A position switch is locked in its groove by a tiny screw, and the plastic stem is too soft for the thread. This nut takes it. The datum is the stem's axis and its tip.

- Groove: 4.3 mm round. The stem that fills it is 4 mm round, and the nut must stay within that outline, below the axis.
- Screw: M2.5 x 0.45, from above, 1.8 mm from the tip. It passes through and presses on the groove's floor.
- Tightened to 0.05 N m, at most 0.15 N m, which lifts the nut against the plastic above it.
- It must not pull out of the tip, as the plastic holds it only from above and behind.
- The electronics begin 4.9 mm from the tip.
- 120,000 a year.

At 0.05 N m an M2.5 screw pushes with about 0.05 / (0.2 × 0.0025) = 100 N. The nut should spread that over the plastic and use all the depth there is. So it is the whole lower half of the stem's tip: a half round of 2 mm radius, 3.6 mm long, with the thread in its middle. The flat top presses on the stem, and the thread is 2 mm deep at its middle, over four turns.

A dovetail at the back, 0.7 mm long and widening from 1.4 to 2 mm, keeps the nut from leaving forward. It is 0.8 mm deep from the flat top and ends 4.3 mm from the tip, clear of the electronics.

At this number a half round with a dovetail is cheaper cast than milled from bar. Zinc fills such small shapes well. The hole is cored and then tapped, and nickel plating protects the metal where it lies bare in the groove.

The model, in CadQuery:

```python
"""Switch nut: the lower half of the stem's tip. X runs back from the tip along the stem's axis, Z up out of the groove. The hole is drawn at the thread's outer diameter."""

import cadquery as cq

BREAK = 0.2
STEM_D = 4  # fills the round groove
SCREW_X = 1.8
NUT_L, TAIL_L, TAIL_W, TAIL_T = 2 * SCREW_X, 0.7, (1.4, 2), 0.8  # a half-round nut under the tip takes the thread; it is moulded in by its dovetail
SCREW_D = 2.5


def dovetail():
    """The nut's anchor, seen from above."""
    root, end = TAIL_W
    return (
        cq.Workplane("XY")
        .polyline([(NUT_L, -root / 2), (NUT_L + TAIL_L, -end / 2), (NUT_L + TAIL_L, end / 2), (NUT_L, root / 2)])
        .close()
    )


hole = SCREW_D

nut = (
    cq.Workplane("YZ")
    .moveTo(-STEM_D / 2, 0)
    .threePointArc((0, -STEM_D / 2), (STEM_D / 2, 0))
    .close()
    .extrude(NUT_L)
    .edges("%CIRCLE and <X")
    .fillet(BREAK)
    .union(dovetail().extrude(-TAIL_T))
    .copyWorkplane(cq.Workplane("XY", origin=(SCREW_X, 0, 0)))
    .hole(hole)
)

result = nut
```
